- A standing stub on which the lower end of a vertical film roller turns.
- Datum: top of the carriage's base, an 8 mm steel plate with a 9 mm hole under the roller's axis.
- Bearing in the roller: 20 × 47 × 14, from 6 to 20 above the base; inner ring 28.6 outside. The inner ring stands still. The roller's end begins at 4 and must not touch the base.
- Above the bearing the roller is hollow, 40 across.
- Load: the roller's 4 kg rests on this bearing; about 85 N sideways from the film.
- The roller must come out for a new cover, with access from below the base.
- 150 a year.

The load is no issue: 85 N at 13 mm height gives under 2 MPa. Bearing and access set every size.

A 26 mm collar, 6 high, stands on the plate. It lifts the bearing to its place and supports the inner ring without reaching its 28.6 edge. Above it a 20 mm seat, made 0.01 under size, lets the ring slide on by hand, which is allowed because the ring does not turn. The seat runs 2 mm past the ring before its chamfer, into the roller's hollow.

An M8 thread runs right through the 22.5 mm length, so a screw from below the base holds the pin and cannot bottom. Nothing is welded, so a free-cutting steel is right: it drills and taps cleanly. It is turned in two set-ups.

CAD program (build123d, mm):

```python
"""Brake roller pin."""

from build123d import *

BEARINGS = {6001: (12, 17.1, 28, 8), 6204: (20, 28.6, 47, 14), 6206: (30, 40.2, 62, 16)}  # bore, inner ring, outside, width
ROLL_GAP = 4


def outline(corners, plane=Plane.XY):
    """A sketch through corners (u, v), or (u, v, radius) where they are rounded."""
    turn = sum(a[0] * b[1] - a[1] * b[0] for a, b in zip(corners, corners[1:] + corners[:1]))
    with BuildSketch(plane) as sketch:
        Polygon(*[c[:2] for c in corners[::1 if turn > 0 else -1]], align=None)
        for u, v, radius in (c for c in corners if len(c) == 3 and c[2]):
            fillet(sketch.vertices().sort_by_distance((u, v, 0))[0], radius)
    return sketch.sketch


def spin(section, mode=Mode.ADD):
    """Revolves a half section (diameter, z[, radius]) about z."""
    revolve(outline([(c[0] / 2, *c[1:]) for c in section], Plane.XZ), Axis.Z, mode=mode)


bearing = 6204
collar = 26
thread = 8

(d, _, _, w), z = BEARINGS[bearing], ROLL_GAP + 2
with BuildPart() as part:
    spin([(thread, 0), (collar, 0), (collar, z), (d - 0.01, z), (d - 0.01, z + w + 2), (d - 1, z + w + 2.5), (thread, z + w + 2.5)])  # g6, for an inner ring that stands still

result = part.part
```
